- Closes a toy quadcopter's frame from below and houses its battery. Datum: craft's centre, z from the ground, x along the battery.
- Upper frame: rim at z 26; ring channels between radii 37.1 and 41.6 round four rotors on an 85 mm square; spoke channels 4.2 mm wide; screw bosses end at z 26.8, 42.5 mm out on both axes, for 1.4 x 5 mm screws.
- Each rotor has three spokes, one toward the craft's centre and two at 120° to it. A 2.8 mm screw boss comes down to z 26 in each, 15.9 mm from the rotor in the first and 8.8 mm in the others. The webs between the rings end 57.2 mm out on both axes; each end wall has a notch, 4.8 mm wide at the rim, up to z 30.
- Lamp strings, 1 mm thick, lie in slotted ribs at radius 39.3, z 29.7, every 45° round the outer half of each ring, and must stay up.
- Cell: 37.5 x 25.5 x 8.3 mm at most, foam pad on top, its connector (3.2 x 5.4 x 11 mm) behind it.
- Door: slides in from +x; tongues to y ±13.8, between z 16.2 and 17.0; 8 mm hook at x -22.
- Circuit board's underside at z 30.6, pressed down at x 8.
- Infrared receiver (5 x 7 mm, y 19.4) and 5 mm lamp (y -18) look down; four 3 mm lamps face out at z 30, flange backs 52.4 mm out on both axes.
- Load: 15 N from the cell on a hard landing.
- Needed: 100,000 yearly.

Most of this part is a 0.8 mm plate that drops inside the frame's rim with 0.2 mm clearance a side. Small tongues on it wedge into the slotted ribs and keep the lamp strings up. It is injection moulded in PP, which is light and survives landings.

The battery bay hangs from the plate down to z 15.3. Its rails are 0.8 mm thick and start at y ±13, so each door tongue rests on 0.8 mm of rail. Guides at z 17.15 keep the door down. Notches in the rails below them let the mould reach the guides in a straight pull.

Ribs on the end walls stand 38.0 mm apart and locate the cell, with the connector between the rear pair. A cross-shaped roof at z 26 backs the foam pad. On it stands a post that ends 0.3 mm under the circuit board and limits how far a hard press can push it. A pocket in the front lip takes the door's hook. The two ribs beside it carry the roof's front end. Their rear faces start flush with the lip's edge and lean 0.2 mm toward the battery on the way up. With the foot 0.2 mm back from that edge, they would leave an undercut above the lip that catches in a straight pull.

The part in CadQuery (millimetres):

```python
"""Lower shell."""

import math
import cadquery as cq

PITCH = 85  # rotor to rotor
HALF = PITCH / 2
ARM = HALF * math.sqrt(2)  # centre to rotor
WALL = 0.8
DRAFT = 1
SLOPE = math.tan(math.radians(DRAFT))
PLAY, LID_PLAY = 0.1, 0.2  # a side: of small moulded fits, and of the lower shell in the upper shell's rim
LEAD_IN = 0.3
SEAM_Z = 26  # rim of the upper shell
LID_Z = SEAM_Z + WALL  # top of the lower shell's plate
ROTORS = {"front left": (45, -1, 49), "rear left": (135, 1, -1), "rear right": (225, -1, 24), "front right": (315, 1, 4)}


def turn(angle):
    return cq.Location(cq.Vector(0, 0, 0), cq.Vector(0, 0, 1), angle)


CORNERS = [turn(way) * cq.Location(cq.Vector(-ARM, 0, 0)) for way, _, _ in ROTORS.values()]  # on the rotor's axis, +x toward the centre
WEBS = [turn(90 * k) for k in range(4)]
RING_IN = 36.3
RING_OUT = 42.4
PRESS = 0.08  # on the diameter, of what is pressed into plastic
SPOKE_W = 5.8
STRING_R = 39.3
STRING_Z = 29.7
STRING_D = 1.0
CLIPS = (90, 135, 180, 225, 270)  # slotted ribs that carry the string
WEB_END = 57.2
WEB_HALF = 5
WEB_BEVEL = (1.2, 0.35)  # under each web's end
EYE_Z, EYE_D, EYE_X = 30, 3.4, 52.4  # infrared emitter: its height, its window, the back of its flange
EYE_NOTCH = 4.8
SCREW_HEAD_D = 2.7
CLEAR_D = 1.6
POD_SCREWS = ((0, 15.9), (120, 8.8), (240, 8.8))  # spoke, distance from the rotor
SPOKE_BOSS_D = 2.8
WEB_BOSS_D, WEB_BOSS_Z, WEB_SEAT_Z = 4.4, 24.4, 25.7
RIDGE = ((SEAM_Z, 41.1, 49.5), (24.8, 42.1, 47.6))  # height, radius of the hollow side, end along the web
BELLY = ((25, 42.8, 1.2), (23.6, 43.9, 1))
BELLY_ROOM = ((LID_Z + 0.2, 42.3, 1.6), (24.4, 44.8, 0.8))
BELLY_RIBS, BELLY_RIB_PITCH = 3, 2.6  # lead the cell's weight from the bay's ends into the webs
BAY_L, BAY_W, BAY_R, BAY_Z = 47, 30, 8.2, 15.3
LIP_Y, LIP_FRONT, LIP_END, LIP_TOP = 13, -20.7, 15.7, BAY_Z + WALL
LIP_R = 2.7  # keeps the wall whole at the corner
NOTCH_X, NOTCH_L, NOTCH_Y, GUIDE_Z = 2.5, 4.8, 14, 17.15
RAMP_L, RAMP_H = 0.9, 0.35  # lead-ins on rails and guides
ROOF_W, ROOF_END, ROOF_RIBS, SPINE_L, SPINE_H = 14, 17.5, (-5, 5), 29, 2
STOP_FRONT, STOP_REAR = -19.1, 18.9  # the cell's stops are ribs on the end walls; the front ones also keep the door's nose down
STOP_T, STOP_FRONT_Y, STOP_REAR_Y, STOP_LEAD = 1.1, 9.5, 10.8, (0.5, 0.8)
STEADY_D, STEADY_GAP = 2.6, 0.3  # post that backs the board, 5.5 from where it is pressed
HOLDER, HOLDER_Y = (7.6, 9.9), 19.15  # the receiver's holder
HOLDER_MOUTH, HOLDER_MOUTH_Y = (5.5, 6.8), 19.4
HOLDER_ROOM, HOLDER_ROOM_Y = (5.9, 8.3), 19.05
VENT, VENT_X, VENT_Z = (5.6, 7.6), 28.5, 22  # the empty holder, open to the inside
BEACON_Y = -18
BEACON_HOLE_D = 5.4
DOOR_PLAY = 0.2
HOOK_W, HOOK_X, HOOK_TIP, HOOK_DEPTH = 8, -21.4, -22.3, 0.4  # its barb drops into a pocket in the front lip
BOARD_Z = 30.6
LOW = (True, True, False)
LOW_FRONT = (False, True, False)


def up(z):
    return cq.Workplane("XY", origin=(0, 0, z))


def down(x, y, z):
    return cq.Workplane(cq.Plane((x, y, z), (1, 0, 0), (0, 0, -1)))


def polar(r, angle):
    return r * math.cos(math.radians(angle)), r * math.sin(math.radians(angle))


def at(place, x, y):
    return tuple(round(v, 3) for v in (place * cq.Location(cq.Vector(x, y, 0))).toTuple()[0][:2])


def spread(part, places):
    """Copies of a part, one at each place."""
    return cq.Workplane("XY").newObject([part.val().moved(place) for place in places])


def turned(*profile):
    """A solid of revolution about z, from (radius, height) points."""
    return cq.Workplane("XZ").polyline(profile).close().revolve(360, (0, 0, 0), (0, 1, 0))


def post(d, tip, root):
    """A drafted round post, d across at its tip."""
    return turned((0, tip), (d / 2, tip), (d / 2 + abs(root - tip) * SLOPE, root), (0, root))


def bore(d, mouth, end, lead=LEAD_IN):
    """A hole with a lead-in at its mouth."""
    way = math.copysign(lead, end - mouth)
    return turned((0, mouth - way), (d / 2 + lead, mouth - way), (d / 2 + lead, mouth), (d / 2, mouth + way), (d / 2, end), (0, end))


def prism(y0, y1, *outline):
    """An outline of (x, z) points, from y0 to y1."""
    return cq.Workplane("XZ", origin=(0, y0, 0)).polyline(outline).close().extrude(y0 - y1)


def ruled(*levels):
    """A straight-sided body through outlines, each (height, points)."""
    wires = [up(z).polyline(points).close().val() for z, points in levels]
    return cq.Workplane(obj=cq.Solid.makeLoft(wires, True))


def cushion(rows):
    """A four-pointed body whose hollow sides follow the rings."""
    wires = []
    for z, side, tip in rows:
        centre = HALF - math.sqrt((side + tip) ** 2 - HALF**2)
        x, y = centre + (HALF - centre) * tip / (side + tip), HALF * tip / (side + tip)
        outline = up(z).moveTo(*at(WEBS[0], x, -y))
        for web in WEBS:
            outline = (
                outline
                .threePointArc(at(web, centre + tip, 0), at(web, x, y))
                .threePointArc(at(web, *polar(ARM - side, 45)), at(web, y, x))
            )
        wires.append(outline.close().val())
    return cq.Workplane(obj=cq.Solid.makeLoft(wires, True))


def webs_outline(end, half):
    return [at(web, end, y) for web in WEBS for y in (-half, half)]


def rounded(width, length, r):
    return cq.Sketch().rect(width, length).vertices().fillet(r)


def bay_body(inset, foot):
    profile = rounded(BAY_L - 2 * inset, BAY_W - 2 * inset, BAY_R - inset)
    bay = down(0, 0, SEAM_Z).placeSketch(profile).extrude(SEAM_Z - foot, taper=DRAFT)
    if inset:
        bay = bay.union(up(SEAM_Z).placeSketch(profile).extrude(2 * WALL))
    return bay


def bay_mouth():
    """The opening between the rails."""
    return (
        cq.Workplane("XY", origin=(LIP_FRONT, 0, BAY_Z))
        .box(LIP_END - LIP_FRONT + 1, 2 * LIP_Y, LIP_TOP - BAY_Z, centered=LOW_FRONT)
        .edges("|Z and <X")
        .fillet(LIP_R)
    )


def block(foot, top, z0, z1):
    """A drafted block between two rectangles, each (x0, x1, y0, y1)."""
    return ruled(*[(z, [(x0, y0), (x1, y0), (x1, y1), (x0, y1)]) for (x0, x1, y0, y1), z in ((foot, z0), (top, z1))])


def chute(size, x, y, top, foot):
    """A rectangular tube's outside or inside, narrowing downward."""
    return down(x, y, top).placeSketch(rounded(*size, 0.6)).extrude(top - foot, taper=DRAFT)


def lid_corner():
    """The strips that close one ring and its spokes."""
    corner = up(SEAM_Z).circle(RING_OUT - WALL - LID_PLAY).circle(RING_IN + WALL + LID_PLAY).extrude(WALL)
    for angle, reach in POD_SCREWS:
        start = (reach, 0, SEAM_Z)
        spoke = (
            cq.Workplane("XY", origin=start)
            .box(STRING_R - reach, SPOKE_W - 2 * (WALL + LID_PLAY), WALL, centered=LOW_FRONT)
            .cut(cq.Workplane("XY", origin=start).circle(SPOKE_BOSS_D / 2 + PLAY).extrude(WALL))
        )
        corner = corner.union(spoke.rotate((0, 0, 0), (0, 0, 1), angle))
    # tongues that wedge into the clips and keep the string up
    tongue = (
        cq.Workplane("XY", origin=(STRING_R, 0, LID_Z))
        .box(STRING_D + PRESS, 1.2, STRING_Z - STRING_D / 2 - LID_Z, centered=LOW)
        .edges("|Y and >Z")
        .chamfer(0.2)
    )
    return corner.union(spread(tongue, [turn(angle) for angle in CLIPS]))


def lid_web():
    """The tongue and the saddle under one infrared emitter."""
    half, top = EYE_NOTCH / 2 - PLAY, EYE_Z - PLAY / 2
    return (
        cq.Workplane("YZ", origin=(WEB_END - 2 * WALL, 0, 0))
        .polyline([(-half, SEAM_Z), (half, SEAM_Z), (half - 0.2, top), (0.2 - half, top)])
        .close()
        .extrude(2 * WALL)
        .cut(block((WEB_END - 3 * WALL, WEB_END - WALL - 0.1, -3, 3), (WEB_END - 3 * WALL, WEB_END - WALL, -3, 3), LID_Z, EYE_Z))
        .cut(block((WEB_END, WEB_END + 1, -3, 3), (WEB_END - 0.1, WEB_END + 1, -3, 3), LID_Z, EYE_Z))
        .cut(cq.Workplane("YZ", origin=(WEB_END, 0, EYE_Z)).circle(EYE_D / 2).extrude(2 * WALL, both=True))
        .cut(prism(-3, 3, (WEB_END - WEB_BEVEL[0], SEAM_Z), (WEB_END, SEAM_Z), (WEB_END, SEAM_Z + WEB_BEVEL[1])))
        .union(cq.Workplane("XY", origin=(EYE_X + 1.9, 0, SEAM_Z)).box(WALL, 2.4, EYE_Z - 1.5 - SEAM_Z, centered=LOW))
    )


def holder_funnel():
    """Leads the receiver into its holder."""
    (width, length), top = HOLDER_ROOM, BELLY_ROOM[1][0]
    sections = []
    for z, more in ((top - 1.2, -0.3), (top + 0.3, 0.7), (LID_Z, 0.8)):
        across = length - 0.4 + more / 2
        y = HOLDER_ROOM_Y - length / 2 + 0.4 - more / 4 + across / 2
        sections.append(rounded(width + more, across, 0.6 + more / 2).moved(cq.Location(cq.Vector(0, y, z))))
    return cq.Workplane("XY").placeSketch(*sections).loft(ruled=True)


def hook_pocket():
    length, depth = HOOK_X - HOOK_TIP + PLAY + DOOR_PLAY, HOOK_DEPTH + PLAY / 2
    return (
        cq.Workplane("XY", origin=(HOOK_X + PLAY - length, 0, LIP_TOP - depth))
        .box(length, HOOK_W + 2 * DOOR_PLAY, depth, centered=LOW_FRONT)
    )


def bay_roof():
    """The cross over the cell, with its spine and the door's guides."""
    lean = (LID_Z - BAY_Z) * SLOPE
    x0, x1, wall = NOTCH_X - NOTCH_L / 2, NOTCH_X + NOTCH_L / 2, BAY_W / 2 - WALL / 2
    roof = (
        cq.Workplane("XY", origin=(LIP_FRONT + 0.5, 0, SEAM_Z))
        .box(ROOF_END - LIP_FRONT - 0.5, ROOF_W, WALL, centered=LOW_FRONT)
        .union(up(SEAM_Z).pushPoints([(LIP_FRONT, y) for y in ROOF_RIBS]).rect(2, WALL).extrude(WALL))
        .union(cq.Workplane("XY", origin=(NOTCH_X, 0, SEAM_Z)).box(NOTCH_L - 2 * lean, 2 * wall, WALL, centered=LOW))
    )
    for side in (-1, 1):
        roof = roof.union(block((x0, x1, *sorted((side * (LIP_Y + 0.2), side * wall))), (x0 + lean, x1 - lean, *sorted((side * LIP_Y, side * wall))), GUIDE_Z, SEAM_Z))
    roof = roof.cut(prism(-wall, wall, (x1 - RAMP_L, GUIDE_Z), (x1, GUIDE_Z), (x1, GUIDE_Z + RAMP_H)))
    front = -BAY_L / 2 + WALL / 2
    for y in ROOF_RIBS:  # their rear faces rise from the lip's edge, without an undercut
        roof = roof.union(block((front, LIP_FRONT, y - WALL / 2 - lean, y + WALL / 2 + lean), (front, LIP_FRONT + 0.2, y - WALL / 2, y + WALL / 2), LIP_TOP, SEAM_Z))
    return (
        roof
        .union(block((NOTCH_X - SPINE_L / 2, NOTCH_X + SPINE_L / 2, -WALL / 2, WALL / 2), (NOTCH_X - SPINE_L / 4, NOTCH_X + SPINE_L / 4, 0.05 - WALL / 2, WALL / 2 - 0.05), LID_Z, LID_Z + SPINE_H))
        .union(post(STEADY_D, BOARD_Z - STEADY_GAP, LID_Z).translate((NOTCH_X, 0, 0)))
    )


def cell_stops():
    """Two ribs on each end wall, with lead-ins for the cell; the front ones stand on the lip and overhang the door's nose."""
    lean, end, (lead_l, lead_h) = (SEAM_Z - LIP_TOP) * SLOPE / 2, BAY_L / 2, STOP_LEAD
    ribs = []
    for side in (-1, 1):
        for x0, x1, y, foot in ((-end, STOP_FRONT, side * STOP_FRONT_Y, LIP_TOP), (STOP_REAR, end, side * STOP_REAR_Y, GUIDE_Z)):
            ribs.append(block((x0, x1, y - STOP_T / 2, y + STOP_T / 2), (x0 + lean, x1 - lean, y - STOP_T / 2 + lean, y + STOP_T / 2 - lean), foot, SEAM_Z))
    stops = ribs[0]
    for rib in ribs[1:]:
        stops = stops.union(rib)
    return stops.cut(prism(
        -BAY_W, BAY_W, (LIP_FRONT, BAY_Z), (LIP_FRONT, GUIDE_Z), (STOP_FRONT - lead_l, GUIDE_Z), (STOP_FRONT, GUIDE_Z + lead_h),
        (STOP_REAR, GUIDE_Z + lead_h), (STOP_REAR + lead_l, GUIDE_Z), (STOP_REAR + lead_l, BAY_Z),
    )).intersect(bay_body(WALL / 2, BAY_Z))


def make_lower_shell():
    ridge = ruled(*[(z, webs_outline(end, WEB_HALF - 1)) for z, _, end in RIDGE])
    ridge = ridge.cut(spread(turned((0, RIDGE[0][0]), *[(side, z) for z, side, _ in RIDGE], (0, RIDGE[1][0])), CORNERS))
    room = cushion(BELLY_ROOM)
    for k in range(BELLY_RIBS):
        y = (k - (BELLY_RIBS - 1) / 2) * BELLY_RIB_PITCH
        room = room.cut(cq.Workplane("XY", origin=(0, y, BAY_Z)).box(PITCH, WALL, LID_Z - BAY_Z, centered=LOW))
    screw_way = turned(
        (0, WEB_BOSS_Z), (SCREW_HEAD_D / 2 + 0.15, WEB_BOSS_Z), (SCREW_HEAD_D / 2 + 0.1, WEB_SEAT_Z),
        (CLEAR_D / 2, WEB_SEAT_Z), (CLEAR_D / 2, LID_Z), (0, LID_Z),
    )
    web_screws = [web * cq.Location(cq.Vector(HALF, 0, 0)) for web in WEBS]
    shell = (
        up(SEAM_Z)
        .polyline(webs_outline(WEB_END - WALL - LID_PLAY, WEB_HALF))
        .close()
        .extrude(WALL)
        .cut(up(SEAM_Z).rarray(PITCH, PITCH, 2, 2).circle(STRING_R).extrude(WALL))
        .union(spread(lid_corner(), CORNERS))
        .union(ridge)
        .union(cushion(BELLY))
        .union(chute(HOLDER, 0, HOLDER_Y, BELLY[0][0] + 0.2, BAY_Z))
        .cut(room)
        .union(spread(lid_web(), WEBS))
        .union(spread(post(WEB_BOSS_D, WEB_BOSS_Z, SEAM_Z), web_screws))
        .cut(spread(screw_way, web_screws))
    )
    # battery bay, the two holders and the red lamp's opening
    shell = (
        shell
        .union(bay_body(0, BAY_Z))
        .union(chute(VENT, VENT_X, 0, SEAM_Z, VENT_Z))
        .cut(bay_body(WALL, LIP_TOP))
        .cut(chute(HOLDER_ROOM, 0, HOLDER_ROOM_Y, LID_Z, LIP_TOP))
        .cut(chute(HOLDER_MOUTH, 0, HOLDER_MOUTH_Y, LIP_TOP, BAY_Z))
        .cut(holder_funnel())
        .cut(chute([v - 2 * WALL for v in VENT], VENT_X, 0, LID_Z, VENT_Z))
        .cut(bore(BEACON_HOLE_D, BELLY_ROOM[1][0], VENT_Z, 0.1).translate((0, BEACON_Y, 0)))
    )
    # rails, their notches, and the way in for the door
    shell = (
        shell
        .cut(bay_mouth())
        .cut(cq.Workplane("XY", origin=(NOTCH_X, 0, BAY_Z)).box(NOTCH_L, 2 * NOTCH_Y, LIP_TOP - BAY_Z, centered=LOW))
        .cut(cq.Workplane("XY", origin=(LIP_END, 0, BAY_Z)).box(BAY_R + 1, BAY_W, GUIDE_Z - BAY_Z, centered=LOW_FRONT))
    )
    for x in (LIP_END, NOTCH_X - NOTCH_L / 2):
        shell = shell.cut(prism(-NOTCH_Y, NOTCH_Y, (x - RAMP_L, LIP_TOP), (x, LIP_TOP - RAMP_H), (x, LIP_TOP)))
    return shell.union(bay_roof()).union(cell_stops()).cut(hook_pocket())


result = make_lower_shell()
```
